This is the detachable nose of a small jet-powered flying wing, and it carries a 0.2 kg camera through 4 g. Measure aft from the nose datum and up from the chord line. The body begins 318 mm aft, where it is 248 mm wide and reaches from 76 mm below to 60 mm above, with a 70 mm wide fairing up to 76 mm. A 14 mm wide ridge runs along the fairing's left, 28 mm off centre and up to 71 mm, and fades out on the nose. A 7 mm spigot on the body reaches forward into the nose, 1.5 mm inside the outer surface. M3 threads lie 304 mm aft and 3 mm under the outer surface, 80 mm either side on top and 92 mm below. The camera's 24 mm barrel lies 36 mm below the chord line, its lens 2 mm and its flange 100 mm aft; its screws are 24 mm either side and 14 mm above the barrel's axis. A 14 mm steering strut, raked 11°, passes the belly 306 mm aft. Two are needed a year.

At 4 g the camera weighs only 8 N, so the shape is set by air flow and by access. I print the nose in PA12 powder as one 1.2 mm shell, because a double-curved skin with internal walls would otherwise need a mould for two pieces a year.

A 1.6 mm wall just ahead of the camera's flange takes its two screws in 8 mm bosses. A sleeve with 1.5 mm walls and a 24.4 mm bore steadies the barrel as far as the front opening. The back is open, so the camera slides in from there.

At the joint the shell slips over the body's spigot. Four 3 mm thick pads take the screws, with the heads sunk 1.4 mm. The strut gets a 17 mm wide slot that runs out through the rear edge, so the nose comes off forwards with the leg in place.

CAD program (build123d, mm):

```python
"""Payload module."""

import math
from functools import cache
from build123d import *

PITCH = 10  # nose-high stance on the wheels
STANCE = Pos(0, -222, 349) * Rot(-PITCH, 0, 0)
BODY = [(0, 14, 1170, -21, 60, 61, 10, -76, -82, -44),
        (25, 28, 1170, -21, 58, 60, 10, -72, -80, -43),
        (50, 68, 1170, -21, 55, 57, 9, -66, -75, -39),
        (75, 136, 1170, -20, 51, 52, 7, -60, -67, -32),
        (100, 232, 1170, -18, 46, 46, 3, -54, -58, -23),
        (130, 340, 1171, -15, 41, 39, -1, -48, -46, -12),
        (175, 452, 1175, -12, 35, 32, -3, -39, -33, -6),
        (250, 584, 1184, -7, 28, 23, -2, -27, -19, -4),
        (320, 684, 1192, -3, 24, 19, -1, -20, -12, -3),
        (370, 736, 1198, 0, 22, 17, -1, -17, -10, -3)]
ROOT, TIP = BODY[-1], (1260, 1425, 1590, 91, 104, 109, 111, 88, 98, 109)
HUMP = [(320, 86, 0, 50, -4), (400, 98, 0, 94, -4), (470, 103, 0, 113, -4), (560, 107, 0, 134, -4), (640, 110, 0, 149, -4), (770, 117, 0, 163, -4),
        (880, 122, 0, 173, -4), (980, 124, 0, 174, -4), (1070, 124, -2, 164, -6), (1166, 123, -6, 148, -9), (1176, 123, -6, 146, -9)]
TAIL = [(1166, 123, -6, 148, -44), (1210, 123, -9, 133, -38), (1255, 122, -12, 105, -32), (1294, 121, -14, 70, -26)]
BUMP = [(165, 9, 20, 34, 14), (205, 18, 24, 52, 18), (262, 29, 30, 68, 24), (320, 35, 34, 76, 28), (400, 38, 35, 78, 29), (480, 36, 35, 72, 29), (560, 24, 35, 55, 29)]
RIDGE, RIDGE_X = [(284, 3, 57, 59, 53), (302, 6, 59, 68, 53), (350, 6.5, 61, 71, 55), (400, 6, 62, 71, 56), (440, 3, 60, 63, 56)], 28  # along the left of the bump
ROUND, LENS = (0.62, 0.95, 0.62), (0.5, 0.85, 0.4)  # fullness of a quarter section
SKIN = 1.2
GAP = 0.3
NOSE_Y, HATCH_Y, SPLIT_Y, TAIL_Y = 318, 640, 910, TAIL[0][0]  # cross seams; the middle two run on round the belly
HATCH_EDGE = [(HATCH_Y, 95), (810, 95), (880, 87), (1000, 62), (TAIL_Y, 56)]  # y, z of the hatches' lower seam
BELLY_HATCH = (50, 375, 600)  # half-width, from, to
PAD = 3
BOSS_D = 10
HEAD_SUNK = 1.4
SWEEP = 35
SPAR_AT = 0.22
REAR_SPAR_Y = 992
TABS = {"main": (95, (25, 78), 4, 11, -6, 38), "rear": (75, (22, 60), 4, 8, -6, 32)}
TAB_COVER = (4, 70)  # covers over the wing bolts, aft of the spar: room for an ISO 2936 key, or for a straight ball-end driver at under 25 degrees
TYRE_D = 55
RAKE = 11
STRUT_AT = (0, 306, -80)
STRUT_D = 14
JOURNAL_D = 12
SHOULDER_Z = 216
BUSH = (JOURNAL_D, 14, 12, 20, 1)  # bore, outside, length, flange diameter and width
CAMERA_Z, CAMERA_D, CAMERA_Y, CAMERA_EARS = -36, 24, (2, 100), (24, 14)


def sin(a): return math.sin(math.radians(a))


def cos(a): return math.cos(math.radians(a))


def steps(a, b, n): return [a + (b - a) * k / n for k in range(n + 1)]


def frame(origin, z=(0, 0, 1), x=None):
    return Location(Plane(origin, x_dir=x, z_dir=z))


def point(place, x=0, y=0, z=0):
    return (place * Pos(x, y, z)).position


def other_side(place):
    p = Plane(place)
    return frame(*[(-v.X, v.Y, v.Z) for v in (p.origin, p.z_dir, p.x_dir)])


def both(*places):
    return [*places, *map(other_side, places)]


def block(x0, x1, y0, y1, z0, z1, at=Location()):
    return Solid.make_box(x1 - x0, y1 - y0, z1 - z0, Plane((x0, y0, z0))).moved(at)


def peg(d, z0, z1, at=Location()):
    return Solid.make_cylinder(d / 2, z1 - z0, Plane((0, 0, z0))).moved(at)


def bar(d, a, b):
    return peg(d, 0, (Vector(b) - Vector(a)).length, frame(a, Vector(b) - Vector(a)))


def solids(shapes):
    return [s for shape in (shapes if isinstance(shapes, list) else [shapes]) if shape is not None for s in shape.solids()]


def less(shape, *tools):
    return Part(solids(Part(solids(shape)).cut(*solids(list(tools)))))


def plus(first, *others):
    return Part(solids(Part(solids(first)).fuse(*solids(list(others)))))


def within(shape, region):
    return Part(solids([s.intersect(r) for s in solids(shape) for r in solids(region)]))


def fair(rows, t):
    """The row at t on smooth curves through the given rows; t is the first column."""
    def slope(k):
        a, b, c = rows[max(k - 1, 0)], rows[k], rows[min(k + 1, len(rows) - 1)]
        p, q = b[0] - a[0], c[0] - b[0]
        return [((v - u) / p * q + (w - v) / q * p) / (p + q) if p and q else (w - u) / (p + q) for u, v, w in zip(a, b, c)]
    k = max([0] + [i for i in range(len(rows) - 1) if rows[i][0] <= t])
    h = rows[k + 1][0] - rows[k][0]
    f = (t - rows[k][0]) / h
    return [(1 + 2 * f) * (1 - f) ** 2 * a + f * (1 - f) ** 2 * h * p + f * f * (3 - 2 * f) * b + f * f * (f - 1) * h * q for a, b, p, q in zip(rows[k], rows[k + 1], slope(k), slope(k + 1))]


def foil_terms(p, q, e):
    """One side of an aerofoil as a polynomial in the root of the chord fraction, from its heights at 25, 64 and 100 %."""
    p, q = (p - 0.25 * e) / 0.375, (q - 0.64 * e) / 0.288
    a, b = (0.64 * p - 0.25 * q) / 0.39, (0.75 * q - 0.36 * p) / 0.39
    return 0, a, e, b - 2 * a, 0, a - b


def foil_height(heights, f):
    return sum(c * math.sqrt(max(f, 0)) ** k for k, c in enumerate(foil_terms(*heights)))


def foil(nose, chord, up, upper, lower):
    poles = lambda terms: [sum(math.comb(k, j) / math.comb(5, j) * terms[j] for j in range(k + 1)) for k in range(6)]
    top, bottom = ([nose + chord * f + up * h for f, h in zip(poles((0, 0, 1, 0, 0, 0)), poles(foil_terms(*side)))] for side in (upper, lower))
    return Wire([Edge.make_bezier(*top), Edge.make_line(top[-1], bottom[-1]), Edge.make_bezier(*bottom[::-1])])


def hollow(top, bottom):
    """The section of a room between two rows of points."""
    even = list(range(len(top)))
    return Wire([Edge.make_spline(top, parameters=even), Edge.make_line(top[-1], bottom[-1]), Edge.make_spline(bottom[::-1], parameters=even), Edge.make_line(bottom[0], top[0])])


def row_at(x):
    """The streamwise section at x, in the body or the wing."""
    wing = lambda x: [a + (b - a) * (x - ROOT[0]) / (TIP[0] - ROOT[0]) for a, b in zip(ROOT, TIP)]
    return wing(abs(x)) if abs(x) > ROOT[0] else fair([(-BODY[1][0], *BODY[1][1:]), *BODY, wing(ROOT[0] + 1)], abs(x))


def row_sides(r):
    return [z - r[3] for z in r[4:7]], [z - r[3] for z in r[7:10]]


def row_foil(x, r):
    return foil(Vector(x, r[1], r[3]), Vector(0, r[2] - r[1], 0), Vector(0, 0, 1), *row_sides(r))


def skin_z(x, y, side):
    """Height of the upper (1) or lower (-1) skin; side 0 is midway between them."""
    r = row_at(x)
    top, bottom = (r[3] + foil_height(h, (y - r[1]) / (r[2] - r[1])) for h in row_sides(r))
    return (top + bottom + side * (top - bottom)) / 2


def skin_normal(x, y, side):
    z = skin_z(x, y, side)
    return (Vector((z - skin_z(x + 0.1, y, side)) / 0.1, (z - skin_z(x, y + 0.1, side)) / 0.1, 1) * side).normalized()


def on_chord(x, f, side=0):
    r = row_at(x)
    y = r[1] + f * (r[2] - r[1])
    return Vector(x, y, skin_z(x, y, side))


@cache
def lifting_body(wall=0, span=435, end=None):
    """The blended centre body, or with a wall the room in it."""
    xs = list(range(0, span + 1, 15))
    sections = []
    for x in [-x for x in xs[:0:-1]] + xs:
        r = row_at(x)
        if not wall:
            sections.append(row_foil(x, r))
            continue
        first = (2 + wall) * math.hypot(1, (r[1] - row_at(abs(x) - 0.1)[1]) / 0.1)
        ys = [r[1] + t * t for t in steps(math.sqrt(first), math.sqrt((end or r[2] - 35) - r[1]), 9)]
        sections.append(hollow(*[[Vector(x, y, skin_z(x, y, s) - wall / skin_normal(abs(x), y, s).Z) for y in ys] for s in (1, -1)]))
    return Solid.make_loft(sections)


def quarter(w, mid, top, full):
    return [(0, top), (full[0] * w, top), (full[1] * w, mid + full[2] * (top - mid)), (w, mid)]


def pod(rows, wall=0, start=None, end=None, lower=ROUND):
    """A smooth body along y through rows, or with a wall the room in it."""
    sections = []
    for y in steps(rows[0][0] - 8, rows[-1][0] + 8, 3 * len(rows)):
        r, ahead = fair(rows, y), fair(rows, y + 1)
        w, top, keel = (r[k] - s * wall * math.hypot(1, ahead[k] - r[k]) for k, s in ((1, 1), (3, 1), (4, -1)))
        edges = []
        for z, full, way in ((max(top, r[2] + 1), ROUND, 1), (min(keel, r[2] - 1), lower, -1)):
            q = [Vector(u * way, y, v) for u, v in quarter(w, r[2], z, full)]
            half = [(1 - t) ** 3 * q[0] + 3 * t * (1 - t) ** 2 * q[1] + 3 * t * t * (1 - t) * q[2] + t ** 3 * q[3] for t in steps(0, 1, 4)]
            edges.append(Edge.make_spline([Vector(-p.X, y, p.Z) for p in half[:0:-1]] + half, parameters=list(range(9))))
        sections.append(Wire(edges))
    return within(Solid.make_loft(sections), between(start or rows[0][0], end or rows[-1][0]))


def on_pod(rows, y, z, lower=None):
    """The point on the left side of a body at y and z, and the normal there, pointing out."""
    def at(y, t):
        r = fair(rows, y)
        q = [Vector(u, y, v) for u, v in quarter(r[1], r[2], r[4] if lower else r[3], lower or ROUND)]
        return (1 - t) ** 3 * q[0] + 3 * t * (1 - t) ** 2 * q[1] + 3 * t * t * (1 - t) * q[2] + t ** 3 * q[3]
    t = min(steps(0, 1, 200), key=lambda t: abs(at(y, t).Z - z))
    normal = (at(y, t + 0.01) - at(y, t - 0.01)).cross(at(y + 1, t) - at(y - 1, t)).normalized()
    return at(y, t), normal * (-1 if lower else 1)


def on_skin(x, y, side):
    return Vector(x, y, skin_z(x, y, side)), skin_normal(x, y, side)


def between(y0, y1):
    return block(-500, 500, y0, y1, -200, 300)


X, Y, Z = Vector(1, 0, 0), Vector(0, 1, 0), Vector(0, 0, 1)
SPARS = {"main": Pos(ROOT[0], on_chord(ROOT[0], SPAR_AT).Y, 0) * Rot(0, 0, SWEEP), "rear": Pos(ROOT[0], REAR_SPAR_Y, 0) * Rot(0, 0, SWEEP)}
OUTBOARD = Vector(cos(SWEEP), sin(SWEEP), 0)
UP_STRUT = Vector(0, sin(RAKE), cos(RAKE))
STRUT = frame(Vector(STRUT_AT) - UP_STRUT * (((STANCE * Pos(STRUT_AT)).position.Z - TYRE_D / 2) / cos(RAKE + PITCH)), UP_STRUT, X)
BLOCK_Z = SHOULDER_Z + BUSH[4]


def cover_screw(surface, toward):
    """A cover screw's place on the outer skin, x pointing across the seam to the piece that holds it."""
    p, normal = surface
    return frame(p, normal, toward - normal * toward.dot(normal))


def hatch_z(y):
    return fair(HATCH_EDGE, y)[1]


def tab_cover_span(k):
    return -TABS[k][1][1] - 30, -4


def tab_cover_screws(k):
    ends = [(point(SPARS[k], u + 8 * s, sum(TAB_COVER) / 2), s) for u, s in zip(tab_cover_span(k), (1, -1))]
    return [cover_screw(on_skin(p.X, p.Y, 1), OUTBOARD * -s) for p, s in ends]


COVER_SCREWS = {"Payload module": [cover_screw(on_skin(x, NOSE_Y - 14, s), Y) for x, s in ((80, 1), (92, -1))],
                "Engine hatch": [cover_screw(on_pod(HUMP, y, hatch_z(y) + 8), -Z) for y in (HATCH_Y + 25, SPLIT_Y - 20)],
                "Duct hatch": [cover_screw(on_pod(HUMP, y, hatch_z(y) + 8), -Z) for y in (SPLIT_Y + 20, TAIL_Y - 28)],
                "Exhaust cover": [cover_screw(on_pod(TAIL, TAIL_Y + 9, 32), -Y), cover_screw(on_pod(TAIL, TAIL_Y + 9, -36, LENS), -Y)],
                "Belly hatch": [cover_screw(on_skin(BELLY_HATCH[0] - 8, y, -1), X) for y in (BELLY_HATCH[1] + 10, BELLY_HATCH[2] - 10)],
                "main": tab_cover_screws("main"), "rear": tab_cover_screws("rear")}
CAMERA_SCREWS = both(frame((CAMERA_EARS[0], CAMERA_Y[1] + 3, CAMERA_Z + CAMERA_EARS[1]), Y, X))


def pads(name, sides=both):
    return [peg(BOSS_D, -PAD, 2, p) for p in sides(*COVER_SCREWS[name])]


def screw_seats(name, sides=both):
    return [plus(peg(6.4, -HEAD_SUNK, 3, p), peg(3.4, -PAD - 1, 0, p)) for p in sides(*COVER_SCREWS[name])]


@cache
def ridge():
    return less(less(pod(RIDGE).moved(Pos(RIDGE_X, 0, 0)), lifting_body().moved(Pos(0, 0, -SKIN / 2))), pod(BUMP, SKIN / 2))


outside = within(plus(lifting_body(), pod(BUMP)), between(0, NOSE_Y - GAP))
room = within(plus(lifting_body(SKIN), pod(BUMP, SKIN, 215, 520)), between(0, NOSE_Y + 1))
wall = less(block(-100, 100, CAMERA_Y[1] - 1.6, CAMERA_Y[1], -100, 100), bar(14, (0, 0, 5), (0, 200, 5)))
for web in (wall, bar(CAMERA_D + 3.4, (0, 0, CAMERA_Z), (0, CAMERA_Y[1] - 1, CAMERA_Z)), *[peg(8, -13, -3.5, p) for p in CAMERA_SCREWS], *pads("Payload module")):
    room = less(room, web)
with BuildPart() as nose:
    add(less(outside, room))
    add(within(ridge(), between(0, NOSE_Y - GAP)))
    add(bar(CAMERA_D + 0.4, (0, 0, CAMERA_Z), (0, CAMERA_Y[1] + 1, CAMERA_Z)), mode=Mode.SUBTRACT)
    add([peg(2.3, -11, 0, p) for p in CAMERA_SCREWS] + screw_seats("Payload module"), mode=Mode.SUBTRACT)
    with BuildSketch(Plane(STRUT).offset(BLOCK_Z - 35)):  # slot for the nose leg
        with Locations((0, 20)):
            SlotCenterToCenter(40, STRUT_D + 3, rotation=90)
    extrude(amount=35, mode=Mode.SUBTRACT)

result = nose.part
```
